A carved figure wears a bowler hat, which is also the lid of its head. This part is the brim and joins crown to head. Datum: hat axis, height 0 at the head's flat top.

- Crown: a hollow wooden dome, 148 mm in outside diameter at its foot, glued on with its foot at height 15.
- Head: two 6 mm pegs stand up to 14 mm at x ±24, 52 ahead of the axis.
- Two 3.5 mm wood screws come up through the back of the head. They cross height 0 at x ±18, 70 behind the axis, leaning 55° forward from the axis, and must not break through.
- Outside diameter 190 to 230 mm, with a curled edge like a real bowler's.
- It sits at the top of a figure that must not tip, so keep it light.
- Painted; 12 a year.

A brim is a dish, and pine turns quickly and is light. The lathe cuts the dished top first, then the underside.

The diameter is 208 mm. The underside is flat to 80 mm radius, where it seats on the head, and then curls up on a 24 mm radius to a rim 30 mm high. The rim's top is 6 mm wide with a rounded outer edge, so it looks like felt but survives a knock.

The crown drops into a recess 148.2 mm across and 3 mm deep, which centres it and hides the glue line. Under it, the floor is 15 mm thick. The pegs need 14 mm of that. The slanting pilot holes go 15 mm into the wood but rise only 15 × cos 55° = 8.6 mm, so the screws stay covered. A 40 mm hole is left in the middle.

The part in FreeCAD (millimetres):

```python
"""Hat brim."""

import math

import FreeCAD as App
import Part
from FreeCAD import Vector

UP = Vector(0, 0, 1)
SIDES = (1, -1)
PEG_D = 6
BRIM_D = 208
BRIM_H = 30
BRIM_FLOOR = 18
CROWN_D = 148
BRIM_R = 24
PILOT_D = 2.3
PILOT_DEPTH = 18


def drill(d, depth):
    """A drill bit with a conical tip, pointing up from the origin."""
    r = d / 2
    profile = Part.makePolygon([
        Vector(0, 0, 0),
        Vector(r, 0, 0),
        Vector(r, 0, depth),
        Vector(0, 0, depth + 0.6 * r),
        Vector(0, 0, 0),
    ])
    return Part.Face(profile).revolve(Vector(0, 0, 0), UP, 360)


HAT_PEGS = [(s * 24, -52) for s in SIDES]
TILT = App.Rotation(Vector(1, 0, 0), 55)
HAT_SCREWS = [Vector(s * 18, 70, 0) for s in SIDES]  # pocket screws under the brim

r, crown = BRIM_D / 2, CROWN_D / 2
c45 = math.sqrt(0.5)

# The scoop between the rim and the crown seat
rim = Vector(r - 6, 0, BRIM_H)
seat = Vector(crown + 8, 0, BRIM_FLOOR)
chord = seat - rim
sagitta = 24 - math.sqrt(24**2 - (chord.Length / 2) ** 2)
scoop_mid = (rim + seat) * 0.5 + Vector(-chord.z, 0, chord.x) * (sagitta / chord.Length)

outline = Part.makePolygon([
    seat,
    Vector(crown + 0.1, 0, BRIM_FLOOR),
    Vector(crown + 0.1, 0, BRIM_FLOOR - 3),
    Vector(20, 0, BRIM_FLOOR - 3),
    Vector(20, 0, 0),
    Vector(r - BRIM_R, 0, 0),
])
edges = outline.Edges + [
    Part.Arc(
        Vector(r - BRIM_R, 0, 0),
        Vector(r - BRIM_R + BRIM_R * c45, 0, BRIM_R - BRIM_R * c45),
        Vector(r, 0, BRIM_R),
    ).toShape(),
    Part.LineSegment(Vector(r, 0, BRIM_R), Vector(r, 0, BRIM_H - 2)).toShape(),
    Part.Arc(
        Vector(r, 0, BRIM_H - 2),
        Vector(r - 2 + 2 * c45, 0, BRIM_H - 2 + 2 * c45),
        Vector(r - 2, 0, BRIM_H),
    ).toShape(),
    Part.LineSegment(Vector(r - 2, 0, BRIM_H), rim).toShape(),
    Part.Arc(rim, scoop_mid, seat).toShape(),
]
brim = Part.Face(Part.Wire(edges)).revolve(Vector(0, 0, 0), UP, 360)

# The peg holes go right through the floor
for x, y in HAT_PEGS:
    brim = brim.cut(Part.makeCylinder(PEG_D / 2, BRIM_FLOOR, Vector(x, y, 0)))

# The pilot holes start 3 mm below the underside, along the screw
for at in HAT_SCREWS:
    bit = drill(PILOT_D, PILOT_DEPTH)
    bit.Placement = App.Placement(at + TILT.multVec(Vector(0, 0, -3)), TILT)
    brim = brim.cut(bit)

result = brim
Part.show(result)
```
